- Job: turns a hand-driven gear's motion into the lift of a microscope stage, at 31.4 mm a turn over a 35 mm stroke.
- Positions are along the shaft from the middle of the rack, right positive.
- Rack: module 0.5, 20° pressure angle, 10 mm wide, pitch line 5 mm from the axis.
- Bearing: a fixed brass sleeve, bore 12 mm, from -88.5 to 90 mm, open at the rack. The shaft enters from its right end. Set screws press on the sleeve at ±25 mm and may dent its bore.
- Drive: a gear at 90.5 to 93 mm, with a 10 mm hole that has two flats 8.5 mm apart.
- A 6 mm tube passes right through the shaft and turns separately.
- End stops: faces at -89 and 93.1 mm.
- Worst load: 1.5 Nm from a knob forced against the end of the stroke.
- Yearly need: 100, one in each microscope.

A 6 mm tube must pass through a shaft 181.9 mm long. It is therefore turned from 303 stainless tube with a 6.35 mm bore, which saves a drilled hole 29 diameters deep.

- **Teeth:** 20 of module 0.5, cut into the shaft over 12 mm, 1 mm past the rack at each side. Their 11 mm tips pass through the 12 mm sleeve.
- **Neck:** 8.6 mm, just under the 8.75 mm tooth roots, out to ±22 mm. Without it the hob would cut into the thicker shaft.
- **Relief:** 11.5 mm from there to ±37 mm, clear of any dents from the set screws. The ground 11.96 mm journals start beyond.
- **Strength:** 1.5 Nm at 5 mm is 300 N, or 319 N along the tooth's pressure line. At the roots, 160 N x 37 mm / 47.5 mm³ gives about 125 MPa, roughly half of 303's yield. The teeth bear more: with all the load on one, Lewis gives 300 N / (10 mm x 0.5 mm x 0.32), about 188 MPa or nearly four fifths of yield.
- **Drive end:** two milled flats carry the torque, and the gear pushes on without play. The length leaves 0.2 mm of end play.

CAD program (build123d, mm):

```python
"""Pinion shaft."""

from math import acos, cos, degrees, pi, radians, sin, tan
from build123d import *

UP = (0, 0, 1)
CUT = Mode.SUBTRACT


def polar(radius, angle):
    return radius * cos(radians(angle)), radius * sin(radians(angle))


def about(width, middle=0):
    return middle - width / 2, middle + width / 2


def spot(frame, *at):
    """A point of a frame, in the part's coordinates."""
    return tuple((frame * Pos(*at)).position) if at else tuple(frame.position)


def heading(frame, way=UP):
    """A direction of a frame, in the part's coordinates."""
    return tuple(Vector(spot(frame, *way)) - frame.position)


RUN = 0.04  # comes off a shaft that turns or slides
BACKLASH = 0.08  # modules, off each gear's teeth
STAND = Location()
SLEEVE_BORE = 12
OUTPUT_SEAT_D = 10
OUTPUT_FLATS = 8.5
OUTPUT_Z = (90.5, 93)
PINION_END, PINION_NECK_D, PINION_NECK_L, PINION_FACE, PINION_BORE = -88.9, 8.6, 44, 12, 6.35
PINION_RELIEF_D, PINION_RELIEF_L = 11.5, 74
RACK_MODULE = 0.5
RACK_PINION = 20


def across(along, span, on=STAND):
    """The sketch plane at the start of a span, or at its end along Y. Its two axes are y, z along X; x, z along Y; x, y along Z."""
    plane = {"X": Plane.YZ.offset(span[0]), "Y": Plane.XZ.offset(-span[1]), "Z": Plane.XY.offset(span[0])}[along]
    return Plane(on * plane.location)


def raised(sketch, span, along="Z", mode=Mode.ADD, on=STAND):
    """Extrudes a sketch over a span of an axis."""
    plane = across(along, span, on)
    extrude(plane * sketch, span[1] - span[0], dir=plane.z_dir, mode=mode)


def outline(corners):
    """A polygon; a third number rounds that corner."""
    with BuildSketch() as sketch:
        Polygon(*[c[:2] for c in corners], align=None)
        for u, v, radius in (c for c in corners if len(c) == 3):
            fillet(sketch.vertices().sort_by_distance((u, v, 0))[0], radius)
    return sketch.sketch


def two_flats(d, flats):
    with BuildSketch() as sketch:
        Circle(d / 2)
        Rectangle(d, flats, mode=Mode.INTERSECT)
    return sketch.sketch


def gear(module, teeth, shift=0.0):
    """A spur gear of 20 degrees pressure angle, with a tooth on +x."""
    pressure, pitch_r, backlash = radians(20), module * teeth / 2, BACKLASH * module
    base, root, tip = pitch_r * cos(pressure), pitch_r - (1.25 - shift) * module, pitch_r + (1 + shift) * module

    def half(r):
        roll = acos(min(base / r, 1))
        return degrees((module * (pi / 2 + 2 * shift * tan(pressure)) - backlash) / (2 * pitch_r) + tan(pressure) - pressure - tan(roll) + roll)

    flank = [max(base, root), (max(base, root) + tip) / 2, tip]
    edges = []
    for a in (k * 360 / teeth for k in range(teeth)):
        for s in (-1, 1):
            edges.append(Edge.make_three_point_arc(*[polar(r, a + s * half(r)) for r in flank]))
            if root < base:
                edges.append(Edge.make_line(polar(root, a + s * half(root)), polar(base, a + s * half(base))))
        edges.append(Edge.make_line(polar(tip, a - half(tip)), polar(tip, a + half(tip))))
        edges.append(Edge.make_line(polar(root, a + half(root)), polar(root, a + 360 / teeth - half(root))))
    return Face(Wire(edges))


def rod(d, span, at=((0, 0),), along="Z", mode=Mode.ADD, on=STAND):
    with BuildSketch() as sketch:
        with Locations(*at):
            Circle(d / 2)
    raised(sketch.sketch, span, along, mode, on)


def bore(d, span, at=((0, 0),), along="Z", on=STAND):
    rod(d, span, at, along, CUT, on)


def turned(profile, mode=Mode.ADD, on=STAND):
    """Revolves a closed profile of (diameter, z) or (diameter, z, corner radius) about z."""
    section = outline([(c[0] / 2, *c[1:]) for c in profile])
    revolve(Plane(on * Plane.XZ.location) * section, Axis(spot(on), heading(on)), mode=mode)


def stepped(start, *steps):
    """A shaft along z from start; each step is a diameter and where it ends."""
    ends = [start, *(z for _, z in steps)]
    turned([(0, start), *[(d, z) for (d, _), a, b in zip(steps, ends, ends[1:]) for z in (a, b)], (0, ends[-1])])


journal, neck, eased = SLEEVE_BORE - RUN, about(PINION_NECK_L), about(PINION_RELIEF_L)
with BuildPart() as part:
    stepped(PINION_END, (journal, eased[0]), (PINION_RELIEF_D, neck[0]), (PINION_NECK_D, neck[1]), (PINION_RELIEF_D, eased[1]), (journal, OUTPUT_Z[0]))
    raised(two_flats(OUTPUT_SEAT_D - RUN, OUTPUT_FLATS), OUTPUT_Z)  # the output gear is pushed on without play
    raised(gear(RACK_MODULE, RACK_PINION), about(PINION_FACE))
    bore(PINION_BORE, about(2 * OUTPUT_Z[1]))

result = part.part
```
